- A rover's turret cradle rocks ±20° on two 5 mm ground steel pins. This is the bearing for each pin; two are needed a year.
- Housings: a 12 mm beech block in front and a 6 mm plywood wall behind. One part must suit both, and must not stick out of the wall's far side.
- Datum: the housing face towards the cradle, on the pin's axis.
- In front, a deck lies 8 mm below the axis and runs 5 mm out from the datum. A 5 mm long nylon spacer, 10 mm across, follows the bearing and needs a thrust face beyond that deck edge. After it comes a beam whose ends dip below the deck when it rocks.
- Load: up to 36 N radially from the turret and a hand that leans on it; in front, the pushrod that rocks the cradle adds up to 105 N when its servo stalls. Light end thrust, slow movement.
- No lubrication service; dry indoor air.

The deck edge decides the shape. A thin flange would leave spacer and beam too close to it, so the flange is 7 mm long and brings the thrust face 2 mm past the edge. The spacer then carries the beam clear. At 10 mm across, the flange matches the spacer and stays 3 mm above the deck.

The shank is 7 mm in diameter and 6 mm long, flush with the far side of the plywood wall, and is glued in. The 5.1 mm bore runs through all 13 mm, so the pressure in front, with the servo stalled, is only (36 + 105) N / (5 × 13) = 2.17 MPa, low enough for brass on ground steel without regular oiling.

C360 brass turns cleanly from bar. Shank, shoulder and bore come from one chucking, which keeps the bearing square to its housing; the thrust face is cut in a second. Chamfers of 0.3 mm lead the shank in and break the rims of the thrust face.

The model, in CadQuery:

```python
"""Pivot bush. The flange stands on z = 0, the shank points down."""

import cadquery as cq

BUSH_D = 7
BUSH_BORE = 5.1
BUSH_L = 6
BUSH_FLANGE_D = 10
BUSH_FLANGE_L = 7
BUSH_CHAMFER = 0.3

result = (
    cq.Workplane("XY")
    .circle(BUSH_FLANGE_D / 2)
    .extrude(BUSH_FLANGE_L)
    .faces("<Z")
    .workplane()
    .circle(BUSH_D / 2)
    .extrude(BUSH_L)
    .faces("<Z")
    .edges()
    .chamfer(BUSH_CHAMFER)
    .faces("<Z")
    .workplane()
    .hole(BUSH_BORE)
    .faces(">Z")
    .edges()
    .chamfer(BUSH_CHAMFER)
)
```
